A 25 mm square motor has to be carried 2.5 mm above the top of a gripper body that measures 52 x 33.6 mm, centred on the body's axis and held against 0.12 N m. Measured from the centre of the body's top face, the body offers M2.5 threads at (±22.6, ±12.5) and 3 mm dowels at x ±23 that stand 2 mm proud; the motor has a 15 mm pilot 1.2 mm long and M2 threads at (±10, ±10), and its screws, with countersunk heads of 3.8 mm, must go in from below. A hand wheel of 30 mm turns between the two from height 0 to 0.8 and must be reachable by thumb from both wide sides over a width of 24 mm; 1,500 are needed a year, for dry rooms.

The plate has to fit a wheel, a pilot and eight screws into 2.5 mm. At 1,500 a year I mill it from both sides in aluminium 6061-T6 and anodise it.

A round room of 31 mm, 1.1 mm deep, clears the wheel by 0.3 mm above and 0.5 mm round its rim. The 1.4 mm that remains holds the motor's 1.2 mm pilot and the sinks for its screws. The room for each screw head runs out into the notch, so no thin fin is left beside the wheel.

The notches are 24 mm wide and reach in to the motor's side at y 12.5, which bares 2.5 mm of the wheel's rim to the thumb. The dowel holes are 3.02 mm and fix the motor's axis; the M2.5 screws only clamp. At 51.6 x 33.2 mm the plate stays 0.2 mm inside each of the body's four side faces, so it cannot stand proud of them.

CAD program (build123d, mm):

```python
"""Top plate."""

from build123d import *

CLEAR = {2: 2.3, 2.5: 2.9, 3: 3.4}
EDGE = 0.3  # broken edges
RAIL_Z = 28
RAIL_H = 10.5
DOWEL_D = 3
BODY_H = 38.5
BODY_Z = RAIL_Z + RAIL_H
PLATE_Z = BODY_Z + BODY_H
CHANNEL_W = 24
WHEEL_Z, WHEEL_D, WHEEL_T, WHEEL_GAP = 77, 30, 0.8, 0.3
PLATE_L, PLATE_W, PLATE_T, PLATE_CORNER = 51.6, 33.2, 2.5, 1
NOTCH_R = 2.1
PLATE_SCREW, PLATE_SINK, PLATE_DOWEL_X, PLATE_DOWEL_MOUTH = (22.6, 12.5), 6, 23, 3.8
PLATE_EDGE = 0.2
WHEEL_ROOM = (WHEEL_D + 1, WHEEL_Z + WHEEL_T + WHEEL_GAP - PLATE_Z)
FLANGE_SINK = 4.6
FLANGE_RUN_OUT = 1.5  # the room for each motor screw opens into the notch
FRAME = 25
TIE = 10
PILOT_D = 15
UP = (Align.CENTER, Align.CENTER, Align.MIN)
SIDES = (1, -1)


def corners(x, y):
    return [(i * x, j * y) for i in SIDES for j in SIDES]


def on_face(points, normal):
    return Locations(*[Plane(p, z_dir=normal) for p in points])


def plate_outline():
    with BuildSketch() as outline:
        Rectangle(PLATE_L, PLATE_W)
        chamfer(outline.vertices(), PLATE_CORNER)
        with GridLocations(0, FRAME + 10, 1, 2):
            RectangleRounded(CHANNEL_W, 10, NOTCH_R, mode=Mode.SUBTRACT)
    return outline.sketch


def flange_rooms():
    """Under the top plate, for the heads of the motor's screws."""
    with BuildSketch() as outline:
        with Locations(*corners(TIE, TIE + FLANGE_RUN_OUT / 2)):
            SlotCenterToCenter(FLANGE_RUN_OUT, FLANGE_SINK, rotation=90)
    return outline.sketch


TIES = corners(TIE, TIE)

with BuildPart() as plate:
    extrude(plate_outline(), PLATE_T)
    chamfer(plate.faces().filter_by(Plane.XY).edges(), PLATE_EDGE)
    Cylinder(WHEEL_ROOM[0] / 2, WHEEL_ROOM[1], align=UP, mode=Mode.SUBTRACT)
    extrude(flange_rooms(), WHEEL_ROOM[1], mode=Mode.SUBTRACT)
    with on_face([(x, y, WHEEL_ROOM[1]) for x, y in TIES], (0, 0, -1)):
        CounterSinkHole(CLEAR[2] / 2, FLANGE_SINK / 2, PLATE_T, 90)
    with Locations((0, 0, PLATE_T)):
        CounterSinkHole(PILOT_D / 2, PILOT_D / 2 + EDGE, PLATE_T, 90)
        with Locations(*corners(*PLATE_SCREW)):
            CounterSinkHole(CLEAR[2.5] / 2, PLATE_SINK / 2, PLATE_T, 90)
        with GridLocations(2 * PLATE_DOWEL_X, 0, 2, 1):
            CounterSinkHole((DOWEL_D + 0.02) / 2, PLATE_DOWEL_MOUTH / 2, PLATE_T, 90)
    with on_face([(s * PLATE_DOWEL_X, 0, 0) for s in SIDES], (0, 0, -1)):
        CounterSinkHole((DOWEL_D + 0.02) / 2, PLATE_DOWEL_MOUTH / 2, PLATE_T, 90)

result = plate.part
```
